Datum in mm: x right, y forward, z up, robot upright, x = 0 on its middle plane.

- Closes the underside of a toy robot's torso and holds its loudspeaker and microphone.
- Continues the belly: 59 wide at z 57, 83 at z 71.5, 91 at z 85.5; front at y 29, 52, 56; back at −31, −45, −49; underside at z 53.3. Fits round a waist band that ends at z 69 behind, 80 beside and 77 in front.
- Two hip barrels, radius 12, turn at x ±32, z 63. They are straight from y −28 to 16, with domed ends.
- The gear case stands at z 61.5 and is screwed from below at x ±14, y 22.9. Its 1.8 mm plate starts at y 0.4.
- The back cover's lug, underside at (0, −35, 97.7), is screwed from below.
- Loudspeaker: 28 mm, facing down at (0, −3, 54.6).
- Microphone: 7.7 mm rubber holder, seated at (0, 45, 70).
- Screws: 2.2 × 8, heads 4.2.
- Indoor use; child's pull 30 N; 100,000 a year.

The part has to join a visible skin to five inner seats, so I mould it in ABS as one bowl. The wall is 1.6 mm and stands 0.12 mm off the waist band.

The hip openings follow the barrels with 0.4 mm of clearance and are open below, where the legs come out.

Two hollow posts rise to z 61.5 under the gear case. Their screw heads sit in wells under 1.6 mm of plastic. Two short ribs at x ±16.6 carry the frame's plate.

The back cover's screw is only 8 mm long but its lug is 44 mm above the floor. A hollow tower therefore takes the head up to 3 mm below the lug.

The loudspeaker drops into a 28.2 mm ring over seven slots, each 1.4 mm wide. The microphone holder is pressed into a 7.5 mm bore, and a 1.3 mm hole lets sound in. A shallow groove runs from hip to hip.

The model, in build123d:

```python
"""Pelvis."""

import functools
import math
from build123d import *

WALL = 1.6
DRAFT = 0.7
CEMENT = 0.12  # gap round the waist band, which stays loose: no cement goes here
CLEAR = 2.5
BOSS_D = 4.6
WELL_BORE = 4.8
WELL_D = 7
HIP_X = 32
HIP_Z = 63
BELLY = [(16.5, 8, 53.3, -16, 53.3, 0), (24, 18.5, 54.6, -24.5, 54.6, 0), (29.5, 29, 57.2, -31.5, 57.2, 0.3), (34, 38.5, 60.8, -37.5, 60.8, 0.8), (38, 46, 65.5, -42, 65.5, 1.3),
         (41.4, 52, 71.5, -45.4, 71.5, 1.5), (44, 55, 78.5, -47.7, 78.5, 0.3), (45.7, 56.3, 85.5, -49, 85.5, 0), (46.6, 56.9, 92.5, -49.6, 92.5, 0), (46.9, 57.15, 96, -49.8, 96, 0), (47.2, 57.4, 99.5, -50, 99.5, 0)]
WIDEST, FRONT_FULL, BACK_FULL = 0.55, 2.1, 2.4
PELVIS_RIM = [(-70, 58), (-53, 67.5), (-45, 71.8), (-37, 76), (-21, 80.3), (-1, 83.2), (18, 83.8), (34, 82.5), (47, 81), (62, 78.8), (75, 76.6)]  # side view
BAND_TOP = 97.5
MIC_Y, MIC_Z, SOUND_HOLE_Y = 45, 70, 47.5
BOOT_D = 7.7
SPEAKER_Y, SPEAKER_Z, SPEAKER_D = -3, 54.6, 28
CROTCH_SEAM_Y, SEAM_W, SEAM_DEPTH = 17.5, 0.7, 0.4
FOOT_X, FOOT_Y = 14, 22.9  # the screws that hold the gear case in the pelvis
BACK_SCREW_Y = -35
BACK_LUG_Z = BAND_TOP + 0.2
BACK_SEAT = 3
CASE = [(18, 61.5), (26, 70), (39.5, 78), (39.5, 101), (34, 107), (22, 113.3)]  # right half, seen from behind
BARREL_R = 12
BARREL_Y = (-28, 16)
Y = Vector(0, 1, 0)
CUT = Mode.SUBTRACT
SLOPE = math.tan(math.radians(DRAFT))


def sin(angle):
    return math.sin(math.radians(angle))


def cos(angle):
    return math.cos(math.radians(angle))


def rod(start, end, d, end_d=None):
    start, end = Vector(start), Vector(end)
    plane = Plane(start, z_dir=end - start)
    if end_d is None:
        return Solid.make_cylinder(d / 2, (end - start).length, plane)
    return Solid.make_cone(d / 2, end_d / 2, (end - start).length, plane)


def boss(tip, root, d=BOSS_D):
    """A round post, d across at its tip and drafted toward its root."""
    return rod(tip, root, d, d + 2 * SLOPE * (Vector(root) - Vector(tip)).length)


def bore(mouth, floor, d):
    """A cored hole, d across at its floor and drafted toward its mouth."""
    return boss(floor, mouth, d)


def brick(x0, x1, y0, y1, z0, z1):
    return Solid.make_box(abs(x1 - x0), abs(y1 - y0), abs(z1 - z0), Plane((min(x0, x1), min(y0, y1), min(z0, z1))))


def level(z, way=1):
    return lambda u, v, h=0: Vector(u, v, z + way * h)


def beside(x, way=1):
    return lambda u, v, h=0: Vector(x + way * h, u, v)


def inset(points, by):
    """A polygon with every side moved inward."""
    turn = math.copysign(1, sum(a[0] * b[1] - a[1] * b[0] for a, b in zip(points, points[1:] + points[:1])))
    out = []
    for a, b, c in zip(points[-1:] + points[:-1], points, points[1:] + points[:1]):
        p, q = (Vector(s[1] - t[1], t[0] - s[0]).normalized() * turn for s, t in ((a, b), (b, c)))
        move = (p + q) * (by / (1 + p.dot(q)))
        out.append((b[0] + move.X, b[1] + move.Y))
    return out


def raised(plane, points, height, slope=SLOPE):
    """A polygon raised from a plane, with draft."""
    points = list(points)
    foot = Wire.make_polygon([plane(*p) for p in points])
    if not slope:
        return Solid.extrude(Face(foot), plane(0, 0, height) - plane(0, 0))
    return Solid.make_loft([foot, Wire.make_polygon([plane(*p, height) for p in inset(points, slope * height)])], ruled=True)


def oblong(u0, u1, v0, v1):
    return [(u0, v0), (u1, v0), (u1, v1), (u0, v1)]


def curved(plane, curves, height, corners=()):
    """A prism whose outline is one or more smooth curves, closed through corners."""
    edges = [Edge.make_spline([plane(*p) for p in curve]) for curve in curves]
    ends = [curves[-1][-1], *corners, curves[0][0]]
    edges += [Edge.make_line(plane(*a), plane(*b)) for a, b in zip(ends, ends[1:]) if a != b]
    return Solid.extrude(Face(Wire(edges)), plane(0, 0, height) - plane(0, 0))


def grown(rows, by, cap):
    """Rows moved outward, square to the skin. cap: the row that a flat face closes."""
    out = []
    for k, (a, yf, zf, yr, zr, cleft) in enumerate(rows):
        p, q = rows[max(k - 1, 0)], rows[min(k + 1, len(rows) - 1)]
        front = Vector(q[2] - p[2], p[1] - q[1]).normalized()
        back = Vector(p[4] - q[4], q[3] - p[3]).normalized()
        side = Vector((q[2] + q[4] - p[2] - p[4]) / 2, p[0] - q[0]).normalized()
        if k == cap % len(rows):
            lid = Vector(zr - zf, yf - yr).normalized() * (1 if cap else -1)
            front, back = ((n + lid) / (1 + n.dot(lid)) for n in (front, back))
        rise = by * (front.Y + back.Y) / 2
        out.append((a + (by - rise * side.Y) / side.X, yf + by * front.X, zf + by * front.Y, yr + by * back.X, zr + by * back.Y, cleft))
    return out


def ring(a, yf, zf, yr, zr, cleft):
    """A section of the torso, from the spine round to the spine."""
    angles = [0, 4, 9, 16, 26, *range(40, 321, 14), 334, 344, 351, 356, 360]
    middle, points = yr + WIDEST * (yf - yr), []
    place = lambda x, y: Vector(x, y, zr + (zf - zr) * (y - yr) / (yf - yr))
    for angle in angles:
        c, s = -cos(angle), sin(angle)
        n = FRONT_FULL if c > 0 else BACK_FULL
        r = (abs(c) ** n + abs(s) ** n) ** (-1 / n)
        dip = cleft * math.exp(-min(angle, 360 - angle) / 5)
        points.append(place(a * s * r, middle + (yf - middle if c > 0 else middle - yr) * c * r + dip))
    points[-1] = points[0]
    ways = [place(math.radians(a), yr + way * cleft / 5) - place(0, yr) for way in (-1, 1)]
    return Wire([Edge.make_spline(points, ways, parameters=angles, scale=False)])


@functools.cache
def belly(by):
    return Solid.make_loft([ring(*row) for row in grown(BELLY, by, 0)])


def below(line, drop=0):
    """All that lies under a line of the side view."""
    return curved(beside(-70), [[(y, z - drop) for y, z in line]], 140, [(line[-1][0], 30), (line[0][0], 30)])


def hip_opening(side):
    r, (y0, y1), x = BARREL_R + 0.4, BARREL_Y, side * HIP_X
    with BuildPart() as opening:
        with BuildSketch(Plane.XY.offset(HIP_Z)):
            with Locations((x, (y0 + y1) / 2)):
                SlotCenterToCenter(y1 - y0, 2 * r, rotation=90)
        extrude(amount=-20)
        with BuildSketch(Plane.XY.offset(HIP_Z)) as half:
            with Locations((x, (y0 + y1) / 2)):
                SlotCenterToCenter(y1 - y0, 2 * r, rotation=90)
            split(bisect_by=Plane.YZ.offset(x))
        revolve(axis=Axis((x, 0, HIP_Z), -Y), revolution_arc=180)
    return opening.part


floor, foot = BELLY[0][2], CASE[0][1]
seat = rod((0, SPEAKER_Y, SPEAKER_Z + 2), (0, SPEAKER_Y, floor - 1), SPEAKER_D + 2.6, SPEAKER_D + 2.8).cut(
    rod((0, SPEAKER_Y, SPEAKER_Z), (0, SPEAKER_Y, SPEAKER_Z + 3), SPEAKER_D + 0.2), rod((0, SPEAKER_Y, floor - 2), (0, SPEAKER_Y, SPEAKER_Z + 1), SPEAKER_D - 4))
mic_tube = boss((0, MIC_Y, MIC_Z + 3), (0, MIC_Y, floor), 10).cut(rod((0, MIC_Y, MIC_Z + 5), (0, MIC_Y, MIC_Z), BOOT_D - 0.2), bore((0, MIC_Y, MIC_Z + 1), (0, MIC_Y, floor - 1), 6.4))
feet = [boss((s * FOOT_X, FOOT_Y, foot), (s * FOOT_X, FOOT_Y, floor - 1), WELL_D) for s in (1, -1)]
back = lambda z: (0, BACK_SCREW_Y, z)
tower = boss(back(BACK_LUG_Z), back(floor), WELL_D - 0.2)
rests = [raised(level(floor - 1), oblong(s * 16.6 - 0.75, s * 16.6 + 0.75, -0.5, 3), foot - floor + 1) for s in (1, -1)]  # under the gear frame
with BuildPart() as pelvis:
    add(belly(CEMENT + WALL) & below(PELVIS_RIM))
    add(belly(CEMENT).cut(seat, mic_tube, *feet, *rests), mode=CUT)
    add(tower & belly(CEMENT + WALL / 2))
    add(bore(back(floor - 3), back(BACK_LUG_Z - BACK_SEAT), WELL_BORE - 0.2), mode=CUT)
    add(rod(back(floor), back(BACK_LUG_Z + 1), CLEAR), mode=CUT)
    add([hip_opening(1), hip_opening(-1)], mode=CUT)
    with BuildSketch(Plane.XY.offset(floor - 3)):  # loudspeaker grille
        for k in range(-3, 4):
            with Locations((3 * k, SPEAKER_Y)):
                SlotOverall(2 * math.sqrt(11.2 ** 2 - (3 * k) ** 2), 1.4, rotation=90)
    extrude(amount=4.2, mode=CUT)
    add(brick(-HIP_X, HIP_X, CROTCH_SEAM_Y, CROTCH_SEAM_Y + SEAM_W, floor - 3, HIP_Z).cut(belly(CEMENT + WALL - SEAM_DEPTH)), mode=CUT)  # seam from hip to hip
    add(rod((0, SOUND_HOLE_Y, floor), (0, SOUND_HOLE_Y, MIC_Z - 0.5), 1.3), mode=CUT)
    for s in (1, -1):
        add(bore((s * FOOT_X, FOOT_Y, floor - 3), (s * FOOT_X, FOOT_Y, foot - WALL), WELL_BORE), mode=CUT)
        add(rod((s * FOOT_X, FOOT_Y, floor), (s * FOOT_X, FOOT_Y, foot + 1), CLEAR), mode=CUT)

result = pelvis.part
```
